The front shroud of a weight tower stands clear of the tower's uprights, and this piece holds the distance at each of six screws.

- Datum: the outer face of the shroud's aluminium edge strip.
- The upright's face is parallel to it, 36 mm away.
- An M5 threaded insert sits in the upright. Its head is 7.9 mm across and stands 0.6 mm proud.
- An M5 × 50 screw comes through a 5.5 mm hole in the strip, passes through this piece and enters the insert.
- The screw is tightened hard, and people knock against the shroud.
- It can be seen from the side and gets wiped with disinfectant.
- 900 a year.

A length of steel tube does this with one saw cut at each end. The gap is 36 mm less the 0.6 mm insert head, so the length is 35.4 mm.

The bore decides which tube. It must clear an M5 screw but still land on a head only 7.9 mm across. Tube of 12 × 2 mm has an 8 mm bore and would slip over the head, leaving the shroud loose. Tube of 12 × 3 mm has a 6 mm bore: it clears the screw and bears on a ring about 1 mm wide. At the other end the full 12 mm face presses on the aluminium strip.

The material is S235. The cut ends are tumbled to take off the burrs, and the piece is powder coated because it stays in view.

The part in FreeCAD (millimetres):

```python
"""Shroud spacer."""

import FreeCAD as App
import Part
from FreeCAD import Vector

UPRIGHT_X = 310
UPRIGHT_W = 100
INNER_X = UPRIGHT_X - UPRIGHT_W / 2
COVER_GAP = 0.6
CORNER_X = 224

d = 12
bore = 6
length = INNER_X - COVER_GAP - CORNER_X

result = Part.makeCylinder(d / 2, length).cut(Part.makeCylinder(bore / 2, length))
Part.show(result)
```
